Pool cleaner frame for sun and chlorinated water, 30,000 a year.

Datum: floor and foot's axis; x forward, z up. A 52 mm cassette turns inside; its axis, s, starts at z 22 and leans 45 degrees forward.

Foot: eight-sided pocket, x -63 to 54, y ±55, floor at z 21; grips up to 3.4 mm.
Inlet seat: 62.4 mm across, from below to s 50; on each flank a 4 mm barb catches at s 17, 7 mm below the axis.
Thrust washer: 46.6 to 57.7 mm across, at s 230.
Hand nut: 61 x 3 mm thread, seats at s 218.
Lock ring: 59 x 1.5 mm O-ring round the spout at s 219.2, in the nut's mouth.
Float caps: 77 mm across, x 32, z 198, beads at radius 34.6.
Foam cores, one in each float cap: 64 mm across, pressed on a peg by a 4 mm hole, 11 mm deep, on the cap's axis.
Weight caps, on a 22 mm bar: 34 mm across, x 151, z 69, beads at radius 14.4.

Beads crest 9.2 mm off the middle plane. Hose pull along s: 60 N.

I make the whole frame as one injection moulding in ASA, which stands sun and stays stiff. Everything hangs on the mould's parting, so I put the 3 mm web that carries float and weight on the middle plane, and the two halves meet there. The bore widens downward by 0.6 degrees and leaves on one long core; a short core forms the spout.

The tube's wall is about 3 mm below the seat's stop and 4 mm above it; the sunk panel on each flank thins it to about 1.2 mm below the stop and 2 mm above. A 0.8 mm step makes the stop. The 60 N pull reaches the spout's thread; two turns in contact give about 0.2 MPa.

Twelve hooks, three on each side of each housing, catch the caps' beads by 0.5 mm. A window under each barb lets the opposite mould half form it. Blades, 3.4 mm thick at the root, stiffen the web sideways. The flange is chamfered to enter the foot. Each flank has a window with three louvres.

The model, in CadQuery:

```python
"""Body."""

import math
import cadquery as cq

LEAN = 45
AXIS_Z = 22
DRAFT = 0.6
SLOPE = math.tan(math.radians(DRAFT))
RIB_SLOPE = math.tan(math.radians(1))
TUBE = cq.Location((0, 0, AXIS_Z), (0, 1, 0), 90 - LEAN)
ALONG = cq.Vector(math.cos(math.radians(LEAN)), 0, math.sin(math.radians(LEAN)))
FLANK = cq.Plane((0, 0, AXIS_Z), ALONG, (0, -1, 0))
BUMPER = [(-74, 25), (-27, 66), (24, 66), (68, 27)]
BUMPER_W = 14
LIP_W = 3
FLANGE_Z, FLANGE_T = 21, 3.4
FLANGE_LEAD = (1.6, 1.9)  # width and height of the chamfer that enters the foot
TOE_S, TOE_R = -55, 35
WAIST_S, WAIST_R = 196, 33
TOP_S, TOP_R = 218, 34
BODY_WALL = 3
STEP_S, STEP_R, STEP_W = 50, 31.2, 0.8  # stop for the inlet seat
SPOUT_S, SPOUT_BORE_R = 230, 26.3
NUT_THREAD, NUT_PITCH, NUT_THREAD_S, NUT_TURNS = 61, 3, 221, 2.5
THREAD_DEPTH, THREAD_FLANK = 0.9, 30
WINDOW_W, WINDOW_V, WINDOW_S, WINDOW_CORNER = 40, 2.5, (62, 193), 9
PANEL_S, PANEL_DEPTH = 27, 1.7
RECESS_EDGE, WINDOW_LEDGE = 0.8, 0.2  # window and panel lie in one recess with a rounded edge
LOUVRES, LOUVRE_S, LOUVRE_PITCH, LOUVRE_W, LOUVRE_SLANT = 3, 76, 13.5, 3.6, 29
CLIP_WINDOW = (17, -10, 8.5)  # station, offset and leg of the three-cornered window
WEB_T, BLADE_T = 3, 3.4
FLOAT_AT, FLOAT_R = (32, 198), 38.5
WEIGHT_AT, WEIGHT_R = (151, 69), 17
FLOAT_WEB = [(6, 75), (33, 112), (45, 166)]
FLOAT_WEB_TOP = [(62, 219), (112, 186)]
WING = [(-21, 35, 21), (-14, 38, 43), (-3, 43, 60), (13, 50, 67), (29, 58, 64), (44, 68, 51), (56, 79, 42),
        (71, 99, 37), (78, 117, 34), (79, 135, 29), (72, 153, 21), (54, 173, 11)]
BRACE = [(107, 163, 23), (66, 204, 11)]
WEIGHT_FLOOR = [(60, 47, 24), (143, 60, 16)]
WEIGHT_ROOF = [(131, 135, 21), (151, 110, 22), (160, 82, 22)]
CAP_PLAY = 0.3
FLOAT_PLATE_R = 37
FLOAT_BEAD_R, WEIGHT_BEAD_R = 34.6, 14.4
HOOKS, HOOK_W, HOOK_T, HOOK_CATCH, HOOK_TOP, BARB = 3, 8, 1.6, 9.2, 12.5, 0.5
BEAD_ANGLE = 40  # of bead and barb to the draw: a cap strips off its core, and its hooks hold it with 40 to 75 N
PEG_D, PEG_L = 4.5, 10
WEIGHT_FACE_Y = 38
SLUG_D = 22
PLAY = 0.25


def section(points):
    """Half section of a round piece from (radius, station) corners."""
    return cq.Workplane("XZ").polyline(points).close()


def leaning(piece):
    """Place a piece that stands along z on the axis of the leaning tube."""
    return cq.Workplane(obj=piece.val().moved(TUBE))


def rib(points, width, root, tip):
    """A narrow strip of a round section, centred on +x: width at station root, and thinning by its draft toward station tip."""
    reach = max(r for r, _ in points) + 1
    over = math.copysign(1, tip - root)
    thin = width / 2 - abs(tip - root + 2 * over) * RIB_SLOPE
    strip = (
        cq.Workplane("YZ")
        .polyline([(-width / 2, root - over), (width / 2, root - over), (thin, tip + over), (-thin, tip + over)])
        .close()
        .extrude(reach)
    )
    return section(points).revolve(60).rotate((0, 0, 0), (0, 0, 1), -30).intersect(strip)


def thread_ridge(d, pitch, start, turns):
    """A right-hand moulded male thread of major diameter d, whose ridge starts on +y at height start."""
    flank, crest = math.tan(math.radians(THREAD_FLANK)), 0.14 * pitch
    tip = d / 2
    root = tip - (THREAD_DEPTH + 0.4)
    foot = crest + (tip - root) * flank
    path = cq.Wire.makeHelix(pitch, pitch * turns, tip, center=cq.Vector(0, 0, start))
    ridge = section([(tip, start - crest), (tip, start + crest), (root, start + foot), (root, start - foot)])
    return ridge.sweep(path, isFrenet=True).rotate((0, 0, 0), (0, 0, 1), 90)


def sideways(at, side):
    """Place on the body's middle plane, with z pointing to the near (1) or the far (-1) side."""
    return cq.Location(cq.Plane((at[0], 0, at[1]), (1, 0, 0), (0, -side, 0)))


def bumper_corners(insets):
    """Corners of one side of the bumper's outline, with its five edges from tail to nose each moved inward."""
    corners = [cq.Vector(*p) for p in ((BUMPER[0][0], 0), *BUMPER, (BUMPER[-1][0], 0))]
    ways = [(b - a).normalized() for a, b in zip(corners, corners[1:])]
    moved = []
    for k, corner in enumerate(corners[1:-1]):
        a, b = ways[k], ways[k + 1]
        p = corner + (a * insets[k + 1] - b * insets[k]) * (1 / a.cross(b).z)
        moved.append((p.x, p.y))
    return moved


def flange_corners(play):
    """The flange goes under the foot's lip on all sides but the nose, where the tube leans over it."""
    return bumper_corners([BUMPER_W - LIP_W * under + play for under in (1, 1, 1, 1, 0)])


def flange_top(z):
    """The flange's top falls with its draft toward the near side."""
    return cq.Plane((0, 0, z), (1, 0, 0), (0, -SLOPE, 1))


def blade(edge):
    """Near half of a blade that stands square to the web and thins toward its rounded free edge."""
    points = [cq.Vector(x, -half, z) for x, z, half in edge]
    curve = cq.Edge.makeSpline(points) if len(edge) > 2 else cq.Edge.makeLine(*points)
    count = 2 * len(edge) if len(edge) > 2 else 2
    root = BLADE_T / 2 + SLOPE
    sections = []
    for k in range(count):
        at, way = curve.positionAt(k / (count - 1)), curve.tangentAt(k / (count - 1))
        tip = BLADE_T / 2 + at.y * SLOPE
        sections.append(
            cq.Workplane(cq.Plane((at.x, 0, at.z), (0, 1, 0), (way.x, 0, way.z)))
            .moveTo(at.y + tip, tip)
            .lineTo(1, root)
            .lineTo(1, -root)
            .lineTo(at.y + tip, -tip)
            .threePointArc((at.y, 0), (at.y + tip, tip))
            .close()
            .val()
        )
    return cq.Solid.makeLoft(sections)


def bead_ramp(out):
    """Height of the slope on which bead and barb meet, so far out from the bead's crest."""
    return HOOK_CATCH + out / math.tan(math.radians(BEAD_ANGLE))


def hook(bead_r):
    root, out = WEB_T / 2 - 0.5, bead_r - 0.2
    return rib([(out - HOOK_T - 0.3, root), (out - 0.15, root), (out, bead_ramp(-0.2)), (bead_r + BARB, bead_ramp(BARB)), (bead_r + BARB, bead_ramp(BARB) + 0.4),
                (out - 0.4, HOOK_TOP), (out - HOOK_T, HOOK_TOP)], HOOK_W, root, HOOK_TOP)


def hook_window(bead_r):
    """The opening under a hook's barb, and the room above it that the other half of the mould fills."""
    out = bead_r - 0.2
    return rib([(out - 0.2, -WEB_T), (out + 1.7, -WEB_T), (bead_r + BARB, bead_ramp(BARB)), (out, bead_ramp(-0.2)), (out - 0.15, WEB_T / 2 - 0.5)], HOOK_W + 1, -WEB_T, HOOK_CATCH)


def hook_places():
    """Bead radius and place of each hook; the two sides take turns."""
    return [(bead_r, sideways(at, side) * cq.Location((0, 0, 0), (0, 0, 1), (0 if side > 0 else 180 / HOOKS) + k * 360 / HOOKS))
            for at, bead_r in ((FLOAT_AT, FLOAT_BEAD_R), (WEIGHT_AT, WEIGHT_BEAD_R)) for side in (1, -1) for k in range(HOOKS)]


def body_bore_r(s):
    return STEP_R + (STEP_S - s) * SLOPE - (STEP_W if s > STEP_S else 0)


def body_bores():
    """Half sections of the long bore, which opens downward, and of the spout's, which opens upward."""
    roof = TOP_S - BODY_WALL
    return ([(0, TOE_S), (body_bore_r(TOE_S), TOE_S), (STEP_R, STEP_S), (STEP_R - STEP_W, STEP_S), (body_bore_r(roof), roof - 1), (body_bore_r(roof) - 1, roof), (0, roof)],
            [(0, roof), (SPOUT_BORE_R, roof), (SPOUT_BORE_R + 0.15, SPOUT_S - 0.5), (SPOUT_BORE_R + 0.6, SPOUT_S), (0, SPOUT_S)])


def flange_outline(z, less=0):
    """Near half of the flange, which comes to a slight point at the parting, for draft."""
    tail, *sides, nose = flange_corners(0.1 + less)
    points = [(tail[0], 0), (tail[0] + 0.3, -tail[1]), *[(x, -y) for x, y in sides], (nose[0] - 0.4, -nose[1]), (nose[0], 0)]
    return cq.Wire.makePolygon([cq.Vector(x, y, z) for x, y in points], close=True)


def rounded(length, width, corner, at):
    """Sketch of a rectangle with rounded corners."""
    return cq.Sketch().push([at]).rect(length, width).reset().vertices().fillet(corner).reset()


def clip_corners(grown=0):
    """Corners of the three-cornered window, with its sides moved outward."""
    s, v, leg = CLIP_WINDOW
    s, v, leg = s - grown, v - grown, leg + (2 + math.sqrt(2)) * grown
    return [(s, v), (s + leg, v), (s, v + leg)]


def off_axis(point):
    """Distance of a point from the tube's axis."""
    return (point - FLANK.origin).cross(ALONG).Length


def body_tube():
    """The leaning tube with the window, louvres, sunk panel and clip window of its near flank."""
    wing = [FLANK.toLocalCoords(cq.Vector(x, 0, z)) for x, z, _ in WING]
    corners = [(p.x, p.y) for p in wing[:-2]] + [(wing[-3].x, WINDOW_W), (wing[0].x, WINDOW_W)]
    above_wing = cq.Wire.makePolygon([cq.Vector(x, y, 0) for x, y in corners], close=True)
    start = cq.Workplane(FLANK).workplane(offset=WINDOW_W / 2)
    middle = (sum(WINDOW_S) / 2, WINDOW_V)

    outline = (
        rounded(WINDOW_S[1] - PANEL_S, WINDOW_W, 1.5 * WINDOW_CORNER, ((PANEL_S + WINDOW_S[1]) / 2, WINDOW_V))
        .face(above_wing, mode="i")
        .face(rounded(WINDOW_S[1] - WINDOW_S[0], WINDOW_W, WINDOW_CORNER, middle))
        .clean()
    )
    core = section([(0, TOE_S), (TOE_R - PANEL_DEPTH, TOE_S), (WAIST_R - PANEL_DEPTH, WAIST_S), (0, WAIST_S)]).revolve()
    recess = start.placeSketch(outline).extrude(WINDOW_W / 2, taper=-1).cut(leaning(core))

    tube = section([(0, TOE_S), (TOE_R, TOE_S), (TOE_R - 0.4, CLIP_WINDOW[0] - 5), (TOE_R - 0.7, STEP_S - 3), (WAIST_R, WAIST_S), (TOP_R, TOP_S),
                    (0, TOP_S)]).revolve()
    # the recess's rim lies on the tube's skin, its floor deeper than the waist
    tube = (
        leaning(tube)
        .cut(recess)
        .edges("not(%LINE or %CIRCLE)")
        .filter(lambda e: min(off_axis(e.startPoint()), off_axis(e.endPoint())) > WAIST_R)
        .fillet(RECESS_EDGE)
    )

    # louvres, and the closed corner beside them
    closed_to = LOUVRE_S - LOUVRE_PITCH + LOUVRE_W / 2
    louvres = (
        cq.Sketch()
        .push([(LOUVRE_S + k * LOUVRE_PITCH, 0) for k in range(LOUVRES)])
        .rect(LOUVRE_W, 2 * WINDOW_W, angle=-LOUVRE_SLANT)
        .reset()
        .push([(closed_to - WINDOW_W / 2 / math.cos(math.radians(LOUVRE_SLANT)), 0)])
        .rect(WINDOW_W, 2 * WINDOW_W, angle=-LOUVRE_SLANT)
        .reset()
        .face(above_wing, mode="i")
    )
    window = (
        rounded(WINDOW_S[1] - WINDOW_S[0] - 2 * WINDOW_LEDGE, WINDOW_W - 2 * WINDOW_LEDGE, WINDOW_CORNER - WINDOW_LEDGE, middle)
        .face(louvres, mode="s")
        .clean()
    )
    tube = tube.cut(start.placeSketch(window).extrude(WINDOW_W / 2, taper=-1))

    # clip window, which widens outward with sharp corners
    clip = (
        cq.Workplane(FLANK)
        .workplane(offset=WINDOW_W / 2)
        .polyline(clip_corners())
        .close()
        .workplane(offset=WINDOW_W / 2)
        .polyline(clip_corners(WINDOW_W / 2 * RIB_SLOPE))
        .close()
        .loft(ruled=True)
    )
    return tube.cut(clip)


def spout():
    """The body's threaded top end, along z from the tube's origin."""
    root = NUT_THREAD / 2 - THREAD_DEPTH
    return (
        section([(0, TOP_S), (root + 0.3, TOP_S), (root, TOP_S + 0.3), (root, SPOUT_S - 0.4), (root - 0.4, SPOUT_S), (0, SPOUT_S)])
        .revolve()
        .union(thread_ridge(NUT_THREAD, NUT_PITCH, NUT_THREAD_S, NUT_TURNS))
        .cut(section(body_bores()[1]).revolve())
    )


# wing, brace and the two flanges of the weight's arm, clear of the caps
body = cq.Workplane(obj=blade(WING))
for edge in (BRACE, WEIGHT_FLOOR, WEIGHT_ROOF):
    body = body.union(blade(edge))
for at, r in ((FLOAT_AT, FLOAT_R), (WEIGHT_AT, WEIGHT_R)):
    cap = cq.Solid.makeCone(r + CAP_PLAY, r + CAP_PLAY + WEIGHT_FACE_Y * SLOPE, WEIGHT_FACE_Y)
    body = body.cut(cap.moved(sideways(at, 1) * cq.Location((0, 0, WEB_T / 2))))

# webs, with the round plates that the caps sit on
web = (
    cq.Workplane("XZ")
    .moveTo(*FLOAT_WEB[0])
    .threePointArc(FLOAT_WEB[1], FLOAT_WEB[2])
    .polyline([FLOAT_AT, *FLOAT_WEB_TOP, *[p[:2] for p in WEIGHT_ROOF], WEIGHT_FLOOR[1][:2], WEIGHT_FLOOR[0][:2]], includeCurrent=True)
    .close()
    .extrude(WEB_T / 2, both=True)
)
for at, r in ((FLOAT_AT, FLOAT_PLATE_R), (WEIGHT_AT, WEIGHT_R)):
    web = web.union(cq.Workplane("XZ").moveTo(*at).circle(r).extrude(WEB_T / 2, both=True))
body = body.union(web)
body = body.cut(cq.Workplane("XZ").moveTo(*WEIGHT_AT).circle(SLUG_D / 2 + PLAY).extrude(WEB_T / 2, both=True))
lead = cq.Solid.makeCone(SLUG_D / 2 - 0.2, SLUG_D / 2 + 1.4, 1.6)
body = body.cut(lead.moved(sideways(WEIGHT_AT, 1) * cq.Location((0, 0, WEB_T / 2 - 0.8))))
peg = cq.Solid.makeCone(PEG_D / 2, PEG_D / 2 - 0.3, WEB_T / 2 + PEG_L)
body = body.union(peg.moved(sideways(FLOAT_AT, 1)))
body = body.union(body_tube())

# near half, above the foot
body = body.intersect(cq.Workplane("XZ", origin=(0, 0, FLANGE_Z)).box(600, 300, 300, centered=(True, False, False)))

# flange that lies in the foot
flange = cq.Workplane(obj=cq.Solid.makeLoft(
    [flange_outline(FLANGE_Z, FLANGE_LEAD[0]), flange_outline(FLANGE_Z + FLANGE_LEAD[1]), flange_outline(FLANGE_Z + FLANGE_T)], True))
flange = flange.cut(cq.Workplane(flange_top(FLANGE_Z + FLANGE_T)).box(400, 400, 10, centered=(True, True, False)))
body = body.union(flange)

for bore in body_bores():
    body = body.cut(leaning(section(bore).revolve()))
body = body.mirror("XZ", union=True)
body = body.union(leaning(spout()))
for bead_r, place in hook_places():
    body = body.cut(hook_window(bead_r).val().moved(place))
    body = body.union(hook(bead_r).val().moved(place))

result = body
```
